Between a column of eight film-wrapped battery cells and the earthed steel rail in front of them, an insulating layer must keep the metal from rubbing through the film, at up to 58.4 V across the pack. The rail's face is 64 mm wide and lies 2 mm in front of the cells, of which 1.5 mm must remain for their tolerance; from its middle it has eight vent windows of 28 × 30 mm with R5 corners, 76.4 mm apart, and screw slots that begin 318 mm up and down, while the cells fill 611.7 mm of height and live links begin 41.5 mm to either side. A cell may press on the layer with 53 N, and a failing one blows hot gas through its window; 4,000 a year.

G10, a glass-epoxy laminate, insulates, resists rubbing and doesn't melt when hot gas passes. A thickness of 0.5 mm uses exactly what the 2 mm gap can spare.

The liner is 70 mm wide, 3 mm more than the rail on each side. The rail's folded edges therefore stay covered even if the liner is stuck on a millimetre or two out of line, and 6.5 mm remain to the live links. Its length of 615.7 mm covers the stack with 2 mm over at each end, and stops 10 mm before the rail's screw slots.

The windows repeat those of the rail, so nothing narrows the path of the gas. Their R5 corners let a cutter of up to 10 mm go round in one pass. Routing from sheet needs no die at 4,000 a year.

CAD program (build123d, mm):

```python
"""Rail liner."""

from build123d import *

CELL_T = 71.7
ROWS = 8
LINER = 0.5
PAD_FITTED = 2.1
PITCH = CELL_T + LINER + 2 * PAD_FITTED
STACK_H = ROWS * PITCH + LINER
RAIL_W = 64
VENT_WINDOW = (28, 30)


def vent_windows():
    with BuildSketch() as windows, GridLocations(0, PITCH, 1, ROWS):
        RectangleRounded(*VENT_WINDOW, 5)
    return windows.sketch


with BuildPart() as liner:
    with BuildSketch():
        RectangleRounded(RAIL_W + 6, STACK_H + 4, 2)
        add(vent_windows(), mode=Mode.SUBTRACT)
    extrude(amount=LINER)

result = liner.part
```
